Inside the argon chamber of a metal printer, a lamp sits in a closed housing, and this part leads its 3 mm cable out through the housing's top wall while keeping spatter out. The wall is 6 mm thick with the lamp's well directly under it, and has an M6 hole whose centre is 8.5 mm from the plate behind the housing and 7.5 mm from the housing's front face. The cable turns aside 24 mm above the wall, the surroundings are hot fume and flying metal droplets, and 80 pieces a year are wanted.

Droplets would burn into a plastic bush, so this one is stainless steel. It is turned from hexagon bar 8 mm across flats, which also holds the round head of 8 mm.

The bore is 3.3 mm. At 3 mm, the size of the cable, it would be too tight: a cable sold as 3 mm can be 0.1 or 0.2 mm over, and won't push through 15 mm of steel. Both mouths of the bore are rounded to 0.3 mm, as sharp ones would cut the sheath. Round a 3 mm cable the bore leaves a gap of only 0.15 mm, 14.4 mm long between the roundings, to keep droplets out. Between the bore and the root of the M6 thread, about 4.8 mm across, some 0.7 mm of metal remains, and 0.4 mm at the rounded mouth.

The threaded end is 5 mm long. In a 6 mm wall it stops 1 mm short of the well and can't touch the lamp. The hexagon is 3 mm high and bears on the wall; its corners reach 4.6 mm from the centre, clear of the plate at 8.5 mm. Above it come a short neck and the head, which tapers to 6 mm. The whole stands 10 mm above the wall, leaving the cable 14 mm in which to begin its turn.

The model, in CadQuery:

```python
"""Lamp gland."""

import math

import cadquery as cq

LAMP_GLAND_D = 6
BORE_D, MOUTH_R = 3.3, 0.3  # lets a 3 mm cable be 0.2 over, and spares its sheath

# A profile of (radius, z) revolved about z.
piece = (
    cq.Workplane("XZ")
    .polyline([(0, -5), (LAMP_GLAND_D / 2, -5), (LAMP_GLAND_D / 2, 4), (4, 4), (4, 8), (3, 10), (0, 10)])
    .close()
    .revolve(360, (0, 0, 0), (0, 1, 0))
)

flats = 8
hexagon = cq.Workplane("XY").polygon(6, flats / math.cos(math.pi / 6)).extrude(3)

result = piece.union(hexagon).faces(">Z").workplane(origin=(0, 0, 0)).hole(BORE_D)

# The mouths of the bore are the smallest circles of the piece.
result = result.edges(cq.selectors.RadiusNthSelector(0)).fillet(MOUTH_R)
```
